A small indoor robot car needs a bottom for its box that carries a 125 g battery and a circuit board and slides over cables without catching. From the box's centre, x across and y rearward, it joins two side rails by M3 screws from below at x ±62, y ±52.5 and ±78; the rails' outer faces are at x ±68.5. The board stands on M3 standoffs at (±38, −20.5) and (±18, 20.5), and the battery's holder needs M3 threads at (±42, 60) that leave the inside flat. The cover's end walls have their inner faces at y ±92 and stop 2.5 mm above the level on which the rails stand; the gap there should be closed to about 1 mm. 2,000 a year.

The loads are a few newtons, so the floor is a plate with holes in the right places. I cut it by laser from 1.5 mm 5052-H32, which needs no tooling, and anodise it black. It is 137 mm wide, flush with the rails.

A flat plate would leave a 2.5 mm slot under the end walls and a square edge to catch on cables. I turn both ends up by 20° over 8.5 mm, starting at y ±83.5. The tips then stand 0.5 mm inside the walls and close the slot to under 1 mm. The slope lifts the car over a cable, and the two bends stiffen the free ends.

Twelve 3.4 mm holes take the rail and standoff screws. The two at (±42, 60) are drilled 4.2 mm for self-clinching nuts, pressed in from below so that the inside stays flat.

The model, in CadQuery:

```python
"""Floor. x and y are from the box's centre; z = 0 is the ground, 14 mm below the floor's underside."""

import math
import cadquery as cq

SHEET, BEND_R = 1.5, 1.5
BOX_W = 137
FLOOR_Z = 14
DECK_Z = 51
LIP_Y, LIP_ANGLE, LIP_L = 83.5, 20, 8.5  # the floor's turned-up ends
CLINCH_HOLE = 4.2  # for M3 self-clinching nuts
M3_CLEAR = 3.4
SCREW_X, SCREW_YS = 62, (-78, -52.5, 52.5, 78)
DRIVER_POSTS = [(s * x, y) for s in (-1, 1) for x, y in ((38, -20.5), (18, 20.5))]
PACK_Y = 54.5
CLAMP_BAND_Y = 5.5
CLAMP_SCREW_X = 42
LIP_TIP = (LIP_Y + LIP_L * math.cos(math.radians(LIP_ANGLE)), FLOOR_Z + LIP_L * math.sin(math.radians(LIP_ANGLE)))
FLOOR_LINE = [LIP_TIP, (LIP_Y, FLOOR_Z), (-LIP_Y, FLOOR_Z), (-LIP_TIP[0], LIP_TIP[1])]
BEND_OUT = BEND_R + SHEET
BOX_SCREWS = [(s * SCREW_X, y) for s in (1, -1) for y in SCREW_YS]
CLAMP_HOLES = [(s * CLAMP_SCREW_X, CLAMP_BAND_Y) for s in (-1, 1)]
CLAMP_SCREWS = [(x, PACK_Y + y) for x, y in CLAMP_HOLES]

# the sheet's upper face, one thickness above FLOOR_LINE
tip_y = LIP_TIP[0] - SHEET * math.sin(math.radians(LIP_ANGLE))
tip_z = LIP_TIP[1] + SHEET * math.cos(math.radians(LIP_ANGLE))
bend_y = LIP_Y - SHEET * math.tan(math.radians(LIP_ANGLE / 2))
bend_z = FLOOR_Z + SHEET
upper_line = [(-tip_y, tip_z), (-bend_y, bend_z), (bend_y, bend_z), (tip_y, tip_z)]


def holes(d, places):
    return cq.Workplane("XY").pushPoints(places).circle(d / 2).extrude(DECK_Z)


floor = (
    cq.Workplane("YZ", origin=(-BOX_W / 2, 0, 0))
    .polyline(FLOOR_LINE + upper_line)
    .close()
    .extrude(BOX_W)
)
# bends: inside, then outside
floor = floor.edges("|X").edges(">>Z[1]").fillet(BEND_R)
floor = floor.edges("|X").edges("<Z").fillet(BEND_OUT)

floor = floor.cut(holes(M3_CLEAR, BOX_SCREWS + DRIVER_POSTS)).cut(holes(CLINCH_HOLE, CLAMP_SCREWS))

result = floor
```
